Thirty a year are needed of the dock-side long member of a pallet car's welded chassis. Dimensions run from the car's middle, the floor and this part's outer face. End beams (top 275 up) meet its inner face at ±1255, cross members (top 290) at ±300 and ±890. Deck feet with M12 bolts press 5.5 kN each on its top, 340 up and 40 in, at ±85 and ±1125. Rest blocks on its outer face at ±300 and ±910 take M8 screws 110, 205 and 280 up; each may be pushed inward with 12.7 kN, 370 up. Bearing pedestals stand on it at ±365 and ±845. Wheel boxes, 230 long at ±1050, come within 14 of the outer face and must roll out endways once that end is jacked. Sensors with M5 screws sit at ±1290, 185 and 245 up, their 20 mm cable holes 300 up. Brackets near the middle hold two more kinds of sensor.

One 8 mm S235 plate, cut by laser and folded to a channel, gives a flat outer face for the rest blocks and a top flange for the deck feet and pedestals. It is 2640 mm long and 305 mm deep, from 35 to 340 mm above the floor. Both flanges are 60 mm wide, with a 10 mm inner radius.

The lower flange is only 1830 mm long. Carried on, it would run into the wheel boxes and stop them rolling out. A 10 mm relief in the web ends each bend cleanly.

The inner deck feet bend the beam by about 2 × 5.5 / 2 × 0.965 = 5.3 kN·m between the wheels. On a section modulus of about 230 cm³ that is 23 MPa, so strength is ample.

The plate is thick enough to be tapped for the M8 rest-block screws, so they need no nuts.

The model, in FreeCAD:

```python
"""Flap side beam."""

import FreeCAD as App
import Part
from FreeCAD import Vector
import math

BOTH = (1, -1)
Y = Vector(0, 1, 0)
Z = Vector(0, 0, 1)
CLEAR = {4: 4.5, 5: 5.5, 6: 6.6, 8: 9, 10: 11, 12: 13.5, 16: 17.5}  # ISO 273 clearance holes
PLATE, PLATE_R = 8, 10  # folded structural plate and its inner radius
RELIEF = 10
HALF_L, HALF_W = 1320, 800
BEAM_Z, BEAM_H, BEAM_FLANGE = 35, 305, 60
BEAM_TOP = BEAM_Z + BEAM_H
LOW_FLANGE_L = 1830  # stops short of the wheel boxes, with a bend relief in the web at each end
CABLE_HOLE = 20
DECK_X, STRAND_X, CHAIN_GAP = 605, 445, 30  # gap: from a chain's middle to the plate that carries it
WEB_X = STRAND_X + CHAIN_GAP
LEG_Y = 760
LEG_BOLT = 45
REST_X = 305
REST_BOLTS = (110, 205, 280)
STAND_X = -15
STAND_SCREWS = (32, 55)
STAND_Y = (-780, -742)
LANE_BOLTS = [(115, 205), (95, 150)]
LANE_SENSOR_X = 50
LANE_CABLE_Z = 214
SWITCH_X = 1290
SWITCH_Z = 215
SWITCH_SCREWS = 60
SWITCH_CABLE_Z = 300


def holes(d, depth, normal, points):
    """Holes that start at points on a face with that outward normal."""
    return [Part.makeCylinder(d / 2, depth, Vector(*p), -normal) for p in points]


def span(size, middle=0):
    return middle - size / 2, middle + size / 2


def web(points):
    """An upright plate with its outline through the (x, z) points; a third number rounds that corner."""
    corners = [Vector(p[0], 0, p[1]) for p in points]
    plate = Part.Face(Part.makePolygon(corners + corners[:1])).extrude(Y * PLATE)
    for p in points:
        if len(p) == 3:
            middle = Vector(p[0], PLATE / 2, p[1])
            edges = [e for e in plate.Edges if e.CenterOfMass.distanceToPoint(middle) < 0.01]
            plate = plate.makeFillet(p[2], edges)
    return plate


def flange(middle, side, out, length, t, r, reach):
    """A flange folded toward side. middle lies on the sheet's hollow face where the bend starts, and out is the way the sheet ran on."""
    along = side.cross(out) * length
    start = middle - along * 0.5

    def point(u, v):
        return start + side * u + out * v

    def bend(radius):
        d = radius * math.sqrt(0.5)
        return Part.Arc(point(r - radius, 0), point(r - d, d), point(r, radius)).toShape()

    section = Part.Wire([
        bend(r + t),
        Part.makeLine(point(r, r + t), point(reach, r + t)),
        Part.makeLine(point(reach, r + t), point(reach, r)),
        Part.makeLine(point(reach, r), point(r, r)),
        bend(r),
        Part.makeLine(point(0, 0), point(-t, 0)),
    ])
    return Part.Face(section).extrude(along)


def relief(edge, way, tangent, deeper):
    """Corners of a bend relief beside the flange's edge, from the start of the bend on."""
    return [(edge, tangent), (edge, tangent + deeper * RELIEF, 4), (edge + way * RELIEF, tangent + deeper * RELIEF, 4)]


LEG_BOLT_X = [d * DECK_X + s * (WEB_X + LEG_BOLT) for d in BOTH for s in BOTH]
REST_AT = [d * DECK_X + s * REST_X for d in BOTH for s in BOTH]
STAND_HOLES = [(STAND_X + x, sum(STAND_Y) / 2) for x in STAND_SCREWS]


def side_beam(sensors):
    """A folded channel, open to +Y, with its web's outer face at y = 0."""
    low, high, end = BEAM_Z + PLATE + PLATE_R, BEAM_TOP - PLATE - PLATE_R, LOW_FLANGE_L / 2
    half = [*relief(end, 1, low, 1), (end + RELIEF, BEAM_Z, 3), (HALF_L, BEAM_Z, 3), (HALF_L, high)]
    channel = web(half + [(-p[0], *p[1:]) for p in reversed(half)]).fuse([
        flange(Vector(0, PLATE, high), Y, Z, 2 * HALF_L, PLATE, PLATE_R, BEAM_FLANGE - PLATE),
        flange(Vector(0, PLATE, low), Y, -Z, LOW_FLANGE_L, PLATE, PLATE_R, BEAM_FLANGE - PLATE),
    ]).removeSplitter()
    return channel.cut(
        holes(CLEAR[12], PLATE, Z, [(x, HALF_W - LEG_Y, BEAM_TOP) for x in LEG_BOLT_X])
        + holes(5, PLATE, -Y, [(x, 0, z) for x in sensors for z in span(SWITCH_SCREWS, SWITCH_Z)])
        + holes(CABLE_HOLE, PLATE, -Y, [(x, 0, SWITCH_CABLE_Z) for x in sensors])
    )


beam = side_beam([SWITCH_X, -SWITCH_X])
beam = beam.cut(
    holes(8, PLATE, -Y, [(x, 0, z) for x in REST_AT for z in REST_BOLTS])
    + holes(8, PLATE, -Y, [(x, 0, z) for x, z in LANE_BOLTS])
    + holes(6, PLATE, Z, [(x, HALF_W + y, BEAM_TOP) for x, y in STAND_HOLES])
    + holes(CABLE_HOLE, PLATE, -Y, [(LANE_SENSOR_X, 0, LANE_CABLE_Z)])
)

result = beam
Part.show(result)
```
